A circuit breaker is screwed to a metal panel, and eleven of its assembly screws open toward that panel. Many are live at up to 600 V. This part insulates them. Sizes are in mm: x from the load end, y from the centre line.

- Recess in the plastic base: 1.7 deep from the panel, 94.3 wide at its floor.
- The recess is free from x = 17 to 135.4; terminals open beyond.
- Screw bores of 7.7: at x = 24, 49 and 117.5 on y = 0 and ±35, and at x = 88 on y = ±5.6.
- The shallowest heads lie 1.9 above the recess floor.
- Four mounting bosses, 8.6 across, at x = 19.05 and 133.35, y = ±17.5, rise to the panel.
- Test: 2,200 V for a minute.
- No mechanical load; 100,000 a year.

One flat sheet can cover all eleven bores, so there is no case for separate plugs. It is vulcanised fibre, cut with a steel-rule die, which is a cheap tool for a plain outline.

The sheet is 118.4 × 93.6 mm, which leaves about 0.35 mm at each side of the recess. At 0.8 mm thick it lies 0.9 mm clear of the panel, so the breaker still rests on its own pads. At a cautious 5 kV/mm it would hold 4 kV; the voltage test must confirm that.

Four notches, 11 wide and 7.5 deep, pass the mounting bosses with about 1.2 mm to spare. They are open to the ends, so the die needs no separate punches. The sheet is bonded to the base, which also closes the path along its surface.

The model, in OpenSCAD:

```openscad
// Rear sheet.

$fn = 96;

HEIGHT = 152.4;
SHEET_T = 0.8;

END_GAP = 17;          // from each end of the height to the sheet
SHEET_WIDTH = 93.6;
CORNER_R = 2;

NOTCH_DEPTH = 7.5;
NOTCH_FROM = 12;       // notch sides, from the centre line
NOTCH_TO = 23;
NOTCH_R = 1;

module rounded_rectangle(size, r) {
    offset(r = r)
        offset(delta = -r)
            square(size, center = true);
}

module rear_sheet() {
    difference() {
        translate([HEIGHT / 2, 0])
            rounded_rectangle([HEIGHT - 2 * END_GAP, SHEET_WIDTH], CORNER_R);

        // Notches, centred on the edges so that only their inner half cuts
        for (x = [END_GAP, HEIGHT - END_GAP], side = [-1, 1])
            translate([x, side * (NOTCH_FROM + NOTCH_TO) / 2])
                rounded_rectangle([2 * NOTCH_DEPTH, NOTCH_TO - NOTCH_FROM], NOTCH_R);
    }
}

linear_extrude(height = SHEET_T)
    rear_sheet();
```
